We need the longitudinal member that carries the lower end of a car's cooling module, one at each side, 200,000 a year. Distances run forward from the front face of the subframe fork, a flat aluminium face 56 mm wide and 48 mm high that closes the member's rear end.

- On top, near the middle: a 4 mm aluminium plate from 35 to 150 mm, which hangs the member from the crash box.
- Outer side, mid-height: two M6 rivet nuts (9 mm holes) at 170 and 196 mm for the cross bar's plate.
- Inner side: two more at 197 mm, 9 mm above and below mid-height, for the intercooler. Two 4.8 mm blind rivets at 32 and 158 mm, mid-height, for a skid. The radiator's seat lies flat on this side from 64 to 116 mm.

M6 bolts reach 11.5 mm inward from either side. The cross bar passes in front at 219 mm. Road shocks put 600 N on the hanging plate. Expect salt and stones.

Every neighbour wants a flat face, and two of them bolt on from opposite sides, so a square tube suits. I take 6063-T6 extrusion, 44 x 44 mm with 2.5 mm walls: it welds to the aluminium plates and needs only sawing and drilling.

The width leaves 21 mm between bolts that come in from both sides. The hanging plate pulls on the middle of the top wall. Taken as a strip 39 mm wide and 115 mm long, that wall sees 600 x 39 / 8 = 2,900 Nmm, or about 24 MPa, which is low even beside a weld.

The tube is 216 mm long. That leaves 15 mm of metal in front of the foremost bar nut's hole and stops about 3 mm short of the cross bar. Each hole goes through one wall only. All lie at mid-height or in pairs about it, so the same piece, turned over, serves the other side.

The model, in FreeCAD:

```python
"""Lower support. x runs to the outer side and z up, from the tube's axis; y runs forward from 80 mm in front of the fork's face."""

import FreeCAD as App
import Part
from FreeCAD import Vector

SIDES = (-1, 1)
RIVET_NUT_HOLE = 9
BLIND_HOLE = 4.9
WALL = 2.5
SUPPORT_W = 44
SUPPORT_Y = (-80, 136)
SKID_Y = 15
SKID_EAR = 63
BAR_BOLTS = (90, 116)
AIR_BOLT_Y = 117
AIR_BOLT_HALF = 9
SUPPORT_HOLES = (  # wall, diameter, places
    (1, RIVET_NUT_HOLE, [(y, 0) for y in BAR_BOLTS]),
    (-1, RIVET_NUT_HOLE, [(AIR_BOLT_Y, way * AIR_BOLT_HALF) for way in SIDES]),
    (-1, BLIND_HOLE, [(SKID_Y + way * SKID_EAR, 0) for way in SIDES]),
)


def bar(width, radius):
    box = Part.makeBox(
        width,
        SUPPORT_Y[1] - SUPPORT_Y[0],
        width,
        Vector(-width / 2, SUPPORT_Y[0], -width / 2),
    )
    edges = [e for e in box.Edges if abs(e.tangentAt(e.FirstParameter).y) > 0.5]
    return box.makeFillet(radius, edges)


support = bar(SUPPORT_W, 3).cut(bar(SUPPORT_W - 2 * WALL, 3 - WALL))
for way, d, places in SUPPORT_HOLES:
    for y, z in places:
        hole = Part.makeCylinder(d / 2, SUPPORT_W, Vector(0, y, z), Vector(way, 0, 0))
        support = support.cut(hole)

result = support
Part.show(result)
```
